A 1 kW servo turns a robot's upper arm through a spur pair and a hollow reducer, and this is the gear on the motor. Heights are from the motor's face. The shaft is 16 mm with a 5 mm key that runs from 6 to 26.5 mm and whose back lies 10 mm from the axis; it has a shoulder at 5 mm and ends at 27.5 mm, with an M5 thread in its centre for an end washer. The mating wheel has 59 teeth of module 1.5 and 20 degree pressure angle, lies between 15 and 27 mm, and its axis is 60 mm away. The surrounding bore is 38.5 mm. Torque peaks at 9.5 N m with frequent reversals, at about 2,900 rpm, in grease. Yearly need: 200.

A centre distance of 60 mm with a 59-tooth wheel leaves 21 teeth. At peak the tooth force is 9.5 / 0.01575 = 600 N, or about 100 MPa at the root over 12 mm of contact. Reversals and wear, more than strength, call for 42CrMo4 with induction-hardened teeth.

The teeth are 14 mm wide, so they overlap the wheel by 1 mm at each end. Below them a 9 mm hub rests on the shaft's shoulder. It is 27 mm across, just under the 27.75 mm root circle, so the hob runs out over it. The gear is 23 mm long and ends 0.5 mm beyond the shaft, so the end washer clamps the gear and not the shaft.

The keyway is broached, and an M4 set screw in the hub bears on the key. The bore is ground after hardening, because it decides how true the teeth run.

CAD program (CadQuery, mm):

```python
"""Arm pinion. z = 0 is the hub's end on the shaft's shoulder, 5 mm from the motor's face."""

import math
import cadquery as cq


def polar(radius, angle):
    return radius * math.cos(math.radians(angle)), radius * math.sin(math.radians(angle))


LEAD_IN = 0.5
shaft, key = 16, 5  # 1 kW
module, pinion, width, hub = 1.5, 21, 12, 27  # spur gears ahead of a hollow reducer
BACKLASH, PINION_HUB = 0.1, 9


def involute(module, teeth, backlash):
    """One flank, root to tip, as (radius, half the tooth's angle in degrees)."""
    pitch, pressure = module * teeth / 2, math.radians(20)
    base, root, tip = pitch * math.cos(pressure), pitch - 1.25 * module, pitch + module
    half = (math.pi * module / 2 - backlash) / (2 * pitch) + math.tan(pressure) - pressure
    radii = [root, base, (base + tip) / 2, tip]
    return [(r, math.degrees(half - math.tan(a := math.acos(min(base / r, 1))) + a)) for r in radii]


def tooth_gaps(module, teeth, low, high):
    flank = involute(module, teeth, BACKLASH)
    gaps = cq.Workplane("XY", origin=(0, 0, low)).circle(flank[-1][0] + 2)
    for k in range(teeth):
        rise, fall = ([polar(r, 360 * k / teeth + sign * a) for r, a in flank] for sign in (-1, 1))
        gaps = gaps.lineTo(*rise[0]) if k else gaps.moveTo(*rise[0])
        gaps = (
            gaps.lineTo(*rise[1])
            .threePointArc(rise[2], rise[3])
            .lineTo(*fall[3])
            .threePointArc(fall[2], fall[1])
            .lineTo(*fall[0])
        )
    return gaps.close().extrude(high - low)


def key_top(shaft, key):
    """DIN 6885: from the axis to the back of the key."""
    return shaft / 2 + key / 2 - 0.5


long = PINION_HUB + width + 2
tip = module * (pinion + 2) / 2
bore = shaft / 2

# half section (radius, z), with every outer corner chamfered
blank = (
    cq.Workplane("XZ")
    .polyline(
        [
            (hub / 2 - LEAD_IN, 0),
            (hub / 2, LEAD_IN),
            (hub / 2, PINION_HUB),
            (tip - LEAD_IN, PINION_HUB),
            (tip, PINION_HUB + LEAD_IN),
            (tip, long - LEAD_IN),
            (tip - LEAD_IN, long),
            (bore + LEAD_IN, long),
            (bore, long - LEAD_IN),
            (bore, LEAD_IN),
            (bore + LEAD_IN, 0),
        ]
    )
    .close()
    .revolve(360, (0, 0), (0, 1))
)

keyway = cq.Workplane("XY").box(key_top(shaft, key) + 0.3, key, long, centered=(False, True, False))
screw_hole = cq.Workplane("YZ", origin=(0, 0, PINION_HUB / 2)).circle(4 / 2).extrude(hub / 2 + 1)

result = (
    blank.cut(tooth_gaps(module, pinion, PINION_HUB, long))
    .cut(keyway)
    .cut(screw_hole)
)
```
